Keep pool water out of the charging socket. The socket faces down in the base of a pool robot, 13 mm above the ground, and takes a 5.5 x 2.1 mm barrel plug. Measured from its face, the bore is 5.8 mm across and 9.5 deep, with a 2 mm contact pin in the middle that ends 1 mm inside the face. The socket's rim is 15 mm across and stands 2 mm proud of the base around it.

The stopper is pulled out by wet fingers before each charge and pushed back afterwards, and has to stay in by itself at 2 m depth. The socket is sealed behind, so a few drops do no harm to the electronics, but standing water would corrode the contacts. Chlorinated water. Quantity: 30,000 a year.

Silicone stays soft in pool water and can be pressed in and pulled out for years, so the plug is moulded from it in one piece.

Its stem is 6 mm across in a 5.8 mm bore, a squeeze of 0.1 mm a side that seals and grips. It enters 6 mm of the 9.5 mm depth and has a tapered tip. A hole down its middle, 2.4 mm across, takes the 2 mm contact pin.

The cap is 15 mm across like the socket's rim and 2.5 mm thick, so it ends 10.5 mm above the ground. Depth helps here: water presses the cap onto the rim. A tab 6 mm wide sticks out 5.5 mm past the cap for the fingers.

With a plain stem the plug would not surely stay in. Such a stem shuts the bore when only the tip has entered, then squeezes the air inside from about 240 to 85 mm³, which is 1.8 bar above the atmosphere and pushes the plug out with about 5 N. Water at 2 m presses on the whole cap with 3.5 N at most, wet silicone grips poorly, and a drop of water left in the bore more than doubles the push. So a groove 1 mm wide and 0.6 mm deep runs along the stem's side, from the tip to 1 mm short of the cap. The air escapes through it until the last millimetre, where the stem seals all round, and the push that remains is under 1 N, or about 2 N with a drop of water in the bore. Whether the wet stem grips harder than that has to be tried on the first mouldings.

CAD program (CadQuery, mm):

```python
"""Socket plug. Enters the 5.5 x 2.1 barrel socket."""

import math
import cadquery as cq

DRAFT = 1


def tan(angle):
    return math.tan(math.radians(angle))


plug = (
    cq.Workplane("XZ")
    .polyline([
        (0, -2.5),
        (7.5 - 2.5 * tan(DRAFT), -2.5),
        (7.5, 0),
        (3, 0),
        (3, 5.4),
        (2.5, 6),
        (0, 6),
    ])
    .close()
    .revolve(360, (0, 0), (0, 1))
)

# pull tab
tab = (
    cq.Workplane("XY", origin=(6.5, 0, 0))
    .placeSketch(cq.Sketch().rect(13, 6).vertices().fillet(2.5))
    .extrude(-1.5, taper=DRAFT)
)
plug = plug.union(tab)

bore = cq.Workplane("XY").circle(2.4 / 2).extrude(6)
plug = plug.cut(bore)

# groove that lets the air out of the bore; the last 1 seals
groove = cq.Workplane("XY", origin=(3.2, 0, 1)).rect(1.6, 1).extrude(6)
plug = plug.cut(groove)

result = plug
```
